- Rear shell of a child's remote, 100,000 a year. It houses two AA cells (up to 14.5 x 50.5) side by side in the grip.
- Datum: x from the middle, y backwards from the seam, z from the lower end; mm.
- Front shell, at y 0. Half widths: 15 at z 0, 23.8 at 5, 25.5 at 30, 23.5 from 37 to 54, 28.5 from 68 to 109, 23 at 120, 13 at 122.5. Beyond these stand a nose, 14.5 at z 124.8, and a guard on each side, 30.3 from 72.5 to 84, 29.2 from 86 to 104 and 29.5 at 114.5. A tongue 0.7 thick and 0.8 high runs 0.75 inside the first outline, not the guards', up to z 119.5. The screw bosses, 4.6 across, end at y -1, at (x, z) ±19.6, 24 and ±21, 104, for 2.3 x 8 screws.
- Circuit board: rear face y -4.8, z 61 to 117; it needs backing against key presses at ±14, 64 and ±14, 114.
- Infrared LED: 5 across, with a flange 5.8 across and 1 thick at its base, on x 0, y 0, pointing out of the top from z 116.8.
- Cell door: hook 10 wide, entering at z 5 to 10; captive 2.3 mm screw at z 71.9.
- Cell terminals: 0.5 thick, with tabs 3.5 wide that pass the bay's floor; springs press with 5 N.
- Total depth behind the seam: under 20. It will be dropped.

The cells set the depth. A bay 14.8 mm deep with a 1.5 mm floor takes 16.3 mm, so the shell is 16.5 mm deep. It is moulded in ABS with 1.5 mm walls, along y, so that bay, wells and posts all come straight out. Left solid, the nose at the top would be 3.8 mm thick and the side guards over 3 mm; they would sink and cool slowly. So the hollow follows both from the seam, 1.5 mm inside their outlines. In each guard's hollow a rib 0.8 mm thick, at z 80, reaches in to x ±27.8 to back the front's tongue, which would otherwise stand free there.

The bay is 29.4 x 55.7 mm with a low rib between the cells. Slits at its ends pass the terminals' tabs. The door's hook has a hole below the bay, and its screw a boss above. A toy's bay must show which way round the cells go, and a plain floor would not. So the floor has a plus and a minus for each cell, sunk 0.3 mm: the plus at the upper end for the cell at x -7.35, at the lower end for the one at x 7.35.

The four screws sink in wells. Their heads bear 2 mm from the joint, so an 8 mm screw puts 6 mm into the front boss. The upper two tubes have collars that slip over those bosses and line up the shells. A rebate round the rim takes the front's tongue.

Four posts end 0.05 mm behind the board and take the push of the keys. Half a round notch at the top holds the LED. The rear edges are bevelled, for small hands and for drops. A bevel of 2.4 mm would all but meet the two lower screw wells and leave a sharp edge there, 0.01 mm thick at the rear face. So it is 1.6 mm, which leaves 0.8 mm. The hollow is drawn a wall inside a bevel of 2.4 mm, so its own is 1.5 mm wide; drawn inside one of 1.6 mm it would be 0.7 mm, too narrow for the rounded corners beside these wells. That makes the wall 2 mm thick along the bevel, not 1.5 mm.

The part in CadQuery (millimetres):

```python
"""Remote back."""

import math
import cadquery as cq


def paired(*points):
    """An outline from its half on the +x side."""
    return (*points, *((-p[0], *p[1:]) for p in reversed(points) if p[0]))


SIDES = (1, -1)  # toward +x, toward -x
FRONT, BACK = -1, 1
WALL = 1.5
RIB = 1.2
PLAY = 0.2
TUBE_DRAFT = 1.2
DRAFT = 0.7
LEAST_DRAFT = 0.55
COVE = WALL / 2
RIB_COVE = 0.5
FAR = 60  # further than any shell is deep
PILOT_D = 1.85
CLEAR_D = 2.6
BOSS_D = 4.6
WELL_D = 5.2
TUBE_D = 7.4
WELL_FLOOR = 2
LIP_AT, LIP_H, LIP_PLAY, SOCKET_D, SOCKET_L = 0.75, 0.8, 0.05, 6.8, 1.5
CELL_PITCH = 14.7
BAY_L = 55.7
BAY_DEPTH = 14.8
TAB_W = 3.5
SLIT = 0.6
HOOK_W = 10
HOOK_HOLE = 5
DOOR_SCREW = 4.5
DOOR_BOSS_D = 6.6
DOOR_BOSS_L = 9.5
BOARD_T = 1.6
REMOTE = paired((15, 0, 2), (23.8, 5, 4), (25.5, 30, 8), (23.5, 37, 8), (23.5, 54, 20), (28.5, 68, 8), (28.5, 109, 8), (23, 120, 6), (13, 122.5, 6))
REMOTE_BACK = 16.5
REMOTE_BEVEL = 1.6  # leaves 0.8 of the rear face beside the lower screw wells
HOLLOW_BEVEL = 2.4  # the hollow lies a wall inside this; its own bevel is 1.5, wide enough for the rounded corners beside those wells
REMOTE_BAY_Z = 11.7
REMOTE_JOINT = -1
REMOTE_SCREWS = [(s * x, z) for x, z in ((19.6, 24), (21, 104)) for s in SIDES]
GUARD = ((29.5, 114.5), (18, 105.5), (18, 81.5), (30.3, 72.5), (30.3, 84), (29.2, 86), (29.2, 104))
KEY_Z = 89
REMOTE_BOARD_Y = -6.4
REMOTE_PEGS = [(s * 14, t * 25) for s in SIDES for t in SIDES]
EMITTER_Z = 116.8


def rect(x0, x1, z0, z1, r=0):
    return tuple((x, z, r) for x, z in ((x0, z0), (x1, z0), (x1, z1), (x0, z1)))


def grown(outline, by):
    """An outline (corners x, z and radius) moved outward all round."""
    corners = [cq.Vector(p[0], p[1]) for p in outline]
    hand = math.copysign(1, sum(a.cross(b).z for a, b in zip(corners, corners[1:] + corners[:1])))
    out = []
    for k, (_, _, radius) in enumerate(outline):
        before = (corners[k] - corners[k - 1]).normalized()
        after = (corners[(k + 1) % len(corners)] - corners[k]).normalized()
        corner = corners[k] + cq.Vector(before.y + after.y, -before.x - after.x) * (hand * by / (1 + before.dot(after)))
        out.append((corner.x, corner.y, radius and max(radius + by * math.copysign(1, hand * before.cross(after).z), 0.3)))
    return tuple(out)


def wire(outline, y):
    """A closed outline of lines and corner arcs, at this y."""
    corners, runs = [cq.Vector(p[0], y, p[1]) for p in outline], []
    for k, (_, _, radius) in enumerate(outline):
        here = corners[k]
        if not radius:
            runs.append([here])
            continue
        back, on = corners[k - 1] - here, corners[(k + 1) % len(corners)] - here
        angle = back.getAngle(on) / 2
        reach = min(radius / math.tan(angle), 0.49 * back.Length, 0.49 * on.Length)
        back, on = back.normalized(), on.normalized()
        crown = (back + on).normalized() * (reach * (1 - math.sin(angle)) / math.cos(angle))
        runs.append([here + back * reach, here + crown, here + on * reach])
    edges = []
    for run, following in zip(runs, runs[1:] + runs[:1]):
        if len(run) > 1:
            edges.append(cq.Edge.makeThreePointArc(*run))
        edges.append(cq.Edge.makeLine(run[-1], following[0]))
    return cq.Wire.assembleEdges(edges)


def prism(outline, start, end, draft=0.0):
    """An outline drawn along y from start to end; with a positive draft it widens on the way."""
    if not draft:
        return cq.Solid.extrudeLinear(wire(outline, start), [], cq.Vector(0, end - start, 0))
    wider = grown(outline, abs(end - start) * math.tan(math.radians(draft)))
    return cq.Solid.makeLoft([wire(outline, start), wire(wider, end)], True)


def barrel(at, d, start, end, draft=0.0):
    """A round boss, pin or hole along y, d across at its start."""
    length, base, way = abs(end - start), cq.Vector(at[0], start, at[1]), cq.Vector(0, end - start, 0)
    if not draft:
        return cq.Solid.makeCylinder(d / 2, length, base, way)
    return cq.Solid.makeCone(d / 2, d / 2 + length * math.tan(math.radians(draft)), length, base, way)


def turned(at, profile):
    """A profile of (radius, y) turned about an axis along y."""
    return (
        cq.Workplane("YZ", origin=(at[0], 0, at[1]))
        .polyline([(y, -r) for r, y in profile])
        .close()
        .revolve(360, (0, 0, 0), (1, 0, 0))
        .val()
    )


def together(*shapes):
    return cq.Workplane().newObject(shapes)


def cove(wall, plan, y, way, radius=COVE):
    """The rounded root of a wall or boss, which rises that way along y from a floor of this plan."""
    under, wide = y - way * WALL / 3, rect(-4 * FAR, 4 * FAR, -4 * FAR, 4 * FAR)
    stood = wall.fuse(prism(wide, y, under))
    root = [edge for edge in stood.Edges()
            if edge.Length() < 4 * FAR and all(abs(edge.positionAt(t).y - y) < 0.01 for t in (0, 0.4, 1))]
    return stood.fillet(radius, root).intersect(prism(plan, under, y + way * (radius + 0.1)))


def screw_tube(at, joint, end):
    return barrel(at, TUBE_D, joint, end, TUBE_DRAFT)


def screw_socket(at, joint, side):
    """The collar on a screw's tube that takes the end of the boss, and so locates the two shells."""
    r, end = BOSS_D / 2 + 0.06, joint + side * SOCKET_L
    return turned(at, [(r, joint), (SOCKET_D / 2, joint), (SOCKET_D / 2 - 0.02, end), (r + 0.3, end), (r + 0.02, end - side * 0.3)])


def screw_well(at, joint, side, floor=WELL_FLOOR):
    """The way of a screw's head down its tube, and of its shank through the tube's floor."""
    seat, slope = joint + side * floor, math.tan(math.radians(1))
    return turned(at, [(0, joint), (CLEAR_D / 2, joint), (CLEAR_D / 2 + floor * slope, seat), (WELL_D / 2, seat),
                       (WELL_D / 2 + FAR * slope, seat + side * FAR), (0, seat + side * FAR)])


def cell_xs(cells):
    return [(k - (cells - 1) / 2) * CELL_PITCH for k in range(cells)]


def contact_places(cells):
    """(x, end) of each contact plate; end 0 is the bottom. The cells lie in series, the first with its plus at the top."""
    xs = cell_xs(cells)
    return [(xs[0], 1), *(((a + b) / 2, k % 2) for k, (a, b) in enumerate(zip(xs, xs[1:]))), (xs[-1], (cells - 1) % 2)]


def bay_outline(cells, z, grow=0.0, r=0):
    return rect(-cells * CELL_PITCH / 2 - grow, cells * CELL_PITCH / 2 + grow, z - grow, z + BAY_L + grow, r)


def bay_wall(cells, z, deck):
    return prism(bay_outline(cells, z, WALL, COVE + WALL), deck - BAY_DEPTH - WALL, deck, DRAFT)


def bay_room(cells, z, deck):
    """Its corners are round, but for the two ends of the floor, where the contact plates stand."""
    floor, xs = deck - BAY_DEPTH, cell_xs(cells)
    room = prism(bay_outline(cells, z), floor, deck + 1, LEAST_DRAFT)
    room = room.fillet(COVE, [edge for edge in room.Edges() if abs(edge.Center().x) > 1 and edge.Center().y < deck])
    dividers = [prism(rect((a + b - RIB) / 2, (a + b + RIB) / 2, z + 8, z + BAY_L - 8), floor, floor + 3.6, -1) for a, b in zip(xs, xs[1:])]
    return room.cut(*(rib.fuse(cove(rib, bay_outline(cells, z + 1, -2), floor, 1, RIB_COVE)) for rib in dividers))


def door_places(z):
    """Height of the door's screw, and the ends of the hole for its hook, at the other end of the bay."""
    hook = z - WALL - 0.3
    return z + BAY_L + DOOR_SCREW, (hook - HOOK_HOLE, hook)


def bay_hollows(cells, z, deck):
    """The bay with its dividers, slits for the contacts' tabs, the hole for the door's hook and the pilot of its screw."""
    floor, (screw, hook) = deck - BAY_DEPTH, door_places(z)
    slits = []
    for x, end in contact_places(cells):
        low = z + end * (BAY_L - SLIT)
        slits.append(prism(rect(x - TAB_W / 2 - 0.1, x + TAB_W / 2 + 0.1, low, low + SLIT), floor - WALL, floor))
    return [bay_room(cells, z, deck), *slits,
            prism(rect(-HOOK_W / 2 - PLAY, HOOK_W / 2 + PLAY, *hook), deck - WALL - 0.4, deck + 1),
            barrel((0, screw), PILOT_D, deck, deck - DOOR_BOSS_L + WALL, -LEAST_DRAFT)]


def polarity_marks(cells, z, deck):
    """A plus and a minus for each cell, sunk in the floor of the bay. The first cell has its plus at the top."""
    floor, middle, bars = deck - BAY_DEPTH, z + BAY_L / 2, []
    for k, x in enumerate(cell_xs(cells)):
        plus, minus = middle + (-1) ** k * 20, middle - (-1) ** k * 20
        bars += [rect(x - 2.5, x + 2.5, plus - 0.5, plus + 0.5), rect(x - 0.5, x + 0.5, plus - 2.5, plus + 2.5),
                 rect(x - 2.5, x + 2.5, minus - 0.5, minus + 0.5)]
    return [prism(bar, floor - 0.3, floor + 0.1) for bar in bars]


def remote_body(face, bevel, grow=0.0):
    """Half of the remote, from the seam to a face with a bevelled edge."""
    outline = grown(REMOTE, grow)
    levels = ((0, 0), (face - bevel + grow * 0.4, -0.2), (face + grow, -0.2 - bevel - grow * 0.6))
    return cq.Solid.makeLoft([wire(grown(outline, inset), y) for y, inset in levels], True)


def nose(grow=0.0):
    return prism(grown(paired((11.5, 112.6, 1.5), (14.5, 124.8, 2)), grow), 0, 12 + grow, -3)


def guard_outline(s):
    return tuple((s * x, z, 0) for x, z in GUARD)


def guard_hollow(s):
    """The room in a guard, a wall inside it, its two sharp ends rounded. A rib backs the front's tongue; the rebate trims it to x 27.8."""
    outline = tuple((x, z, 0.3 * (k in (0, 3))) for k, (x, z, _) in enumerate(grown(guard_outline(s), -WALL)))
    rib = prism(rect(s * 27.5, s * 31, 79.6, 80.4), 0, 7, LEAST_DRAFT)
    return prism(outline, 0, 7 - WALL, -2).cut(rib)


def emitter_notch():
    return (
        cq.Workplane("XY", origin=(0, 0, 112))
        .circle(6.2 / 2)
        .extrude(EMITTER_Z + 1.1 - 112)
        .faces(">Z")
        .workplane()
        .circle(5.2 / 2)
        .extrude(130 - EMITTER_Z - 1.1)
        .val()
    )


def remote_rebate():
    """The rebate in the rim for the tongue of the front half."""
    outer, inner = (prism(grown(REMOTE, -by), -0.5, LIP_H + 0.1) for by in (LIP_AT - LIP_PLAY, 2))
    return outer.cut(inner).intersect(prism(grown(rect(-35, 35, -1, 119.5), PLAY), -1, 3))


deck, tubes = REMOTE_BACK - WALL, [screw_tube(at, REMOTE_JOINT, FAR) for at in REMOTE_SCREWS]
posts = [barrel((x, KEY_Z + z), 3.4, REMOTE_BOARD_Y + BOARD_T + 0.05, REMOTE_BACK - BAY_DEPTH - 1 if z < 0 else REMOTE_BACK - 1, DRAFT)
         for x, z in REMOTE_PEGS]
standing = [bay_wall(2, REMOTE_BAY_Z, REMOTE_BACK), *tubes[2:],
            barrel((0, door_places(REMOTE_BAY_Z)[0]), DOOR_BOSS_D, REMOTE_BACK - DOOR_BOSS_L, REMOTE_BACK, DRAFT),
            prism(rect(-4.5, 4.5, EMITTER_Z + 1.1, EMITTER_Z + 2.3), 0, REMOTE_BACK, LEAST_DRAFT)]

room = remote_body(REMOTE_BACK, HOLLOW_BEVEL, -WALL).cut(
    *(prism(rect(x - math.copysign(4, x), x + math.copysign(6, x), z - 3, z + 3), 0, REMOTE_BACK, DRAFT) for x, z in REMOTE_SCREWS[:2]))
x, z = REMOTE_SCREWS[0]
corners = []
for edge in room.Edges():
    at = edge.positionAt(0.5)
    if abs(at.x) > x + 2 and at.y > WALL and abs(abs(at.z - z) - 3) < 0.3:
        corners.append(edge)
room = room.fillet(COVE, corners)
room = room.fuse(nose(-WALL), *(guard_hollow(s) for s in SIDES))
room = room.cut(*standing, *tubes[:2])
room = room.cut(*(cove(wall, REMOTE, deck, -1) for wall in (*standing, *(post for post in posts if post.Center().z > KEY_Z))))

shell = (
    cq.Workplane(obj=remote_body(REMOTE_BACK, REMOTE_BEVEL))
    .union(together(nose(), *(prism(guard_outline(s), 0, 7, -2) for s in SIDES)))
    .cut(together(room))
    .cut(together(remote_rebate()))
    .union(together(
        *posts,
        *(screw_tube(at, REMOTE_JOINT, 0) for at in REMOTE_SCREWS[2:]),
        *(screw_socket(at, REMOTE_JOINT, FRONT) for at in REMOTE_SCREWS[2:]),
        *(barrel(at, BOSS_D, REMOTE_JOINT, 0) for at in REMOTE_SCREWS[:2]),
    ))
    .cut(together(emitter_notch(), *(screw_well(at, REMOTE_JOINT, BACK) for at in REMOTE_SCREWS)))
    .cut(together(*bay_hollows(2, REMOTE_BAY_Z, REMOTE_BACK)))
    .cut(together(*polarity_marks(2, REMOTE_BAY_Z, REMOTE_BACK)))
)

result = shell
```
